Along each side of a cabinet's welded frame, one member lies on the floor sheet between the front and rear posts, which are 1,540.5 mm apart; the same piece should serve left and right, so 400 are needed a year. From its front end, a middle post 40 mm wide stands on it from 253 to 313 mm, cross members 40 mm high, the first 40 mm wide and the others 100 mm, meet its inner face with their middles at 273, 588, 1,048 and 1,448 mm, and M6 screws of the side panel enter its outer face at 296 and 928.5 mm, 36 mm above the floor sheet; fans begin 60 mm inside that outer face. The worst load comes when the cabinet hangs from a crane: the last three cross members then press down with 2.1, 2.1 and 0.8 kN, and only the middle and rear posts may be counted on to hold the rail up.

Hanging from the crane decides the section. Between the middle post's back at 313 mm and the rear post the rail spans 1,227.5 mm. Taken as simply supported, its front reaction is 2.53 kN, and the moment at the second load is 2.53 x 735 - 2.1 x 460 = 894 N m.

I take S235 tube of 40 x 60 x 3 mm, set upright. Its section modulus of about 8,600 mm³ gives 104 MPa. A 40 x 40 mm tube of the same wall has about 4,760 mm³ and would see 188 MPa, too near the yield point of 235 MPa for a crane load. The width of 40 mm matches the post that stands on it.

The tube is sawn to length, welded into the frame and powder-coated. It goes into the frame undrilled, so one piece fits either side. Both M6 holes are drilled and tapped after welding, from outside and through the outer wall only, and are plugged while the frame is coated. A rail drilled beforehand through both side walls would fit either side too, but its inner hole at 296 mm would begin at 293 mm, just where the first cross member ends, and so lie in its weld. No screw reaches the inner wall. The model below shows the right rail with its holes; the left one, once drilled, is its mirror image. The 3 mm wall holds three turns of thread, enough for panel screws.

CAD program (CadQuery, mm):

```python
"""Base rail. It is welded in undrilled, on either side, and then tapped through its outer wall; drawn as on the right.

y runs back from its front end; z = 0 is at half its height, 30 above the floor sheet.
"""

import cadquery as cq

DEPTH = 1650
SKID_H = 90
DECK_T = 2
PAN = 7.5  # depth of the folded walls and panels
FLOOR_Z = SKID_H + DECK_T
FRONT_Y, BACK_Y = 22, DEPTH - PAN  # faces of the frame
PANEL_Y, PANEL_EDGE = 331, 27  # front edge of the side panels; screws from an upright edge
PANEL_MID = (PANEL_Y + DEPTH) / 2
SCREW_YS = (PANEL_Y + PANEL_EDGE, PANEL_MID, DEPTH - PANEL_EDGE)
LOWER_ZS = (128, 513, 898)
TUBE, TUBE_WALL, TUBE_R = 40, 3, 5
DEEP_TUBE = 60
RAIL_Y, RAIL_L = FRONT_Y + TUBE, BACK_Y - FRONT_Y - 2 * TUBE


def rounded_bar(w, h, length, r):
    return cq.Workplane("XZ").rect(w, h).extrude(-length).edges("|Y").fillet(r)


def box_tube(w, h, length, wall=TUBE_WALL, r=TUBE_R):
    bore = rounded_bar(w - 2 * wall, h - 2 * wall, length, r - wall)
    return rounded_bar(w, h, length, r).cut(bore)


holes = (
    cq.Workplane("YZ")
    .pushPoints([(y - RAIL_Y, LOWER_ZS[0] - FLOOR_Z - DEEP_TUBE / 2) for y in SCREW_YS[:2]])
    .circle(6 / 2)
    .extrude(TUBE / 2)  # outer wall only: a cross member is welded to the inner one
)

rail = box_tube(TUBE, DEEP_TUBE, RAIL_L).cut(holes)

result = rail
```
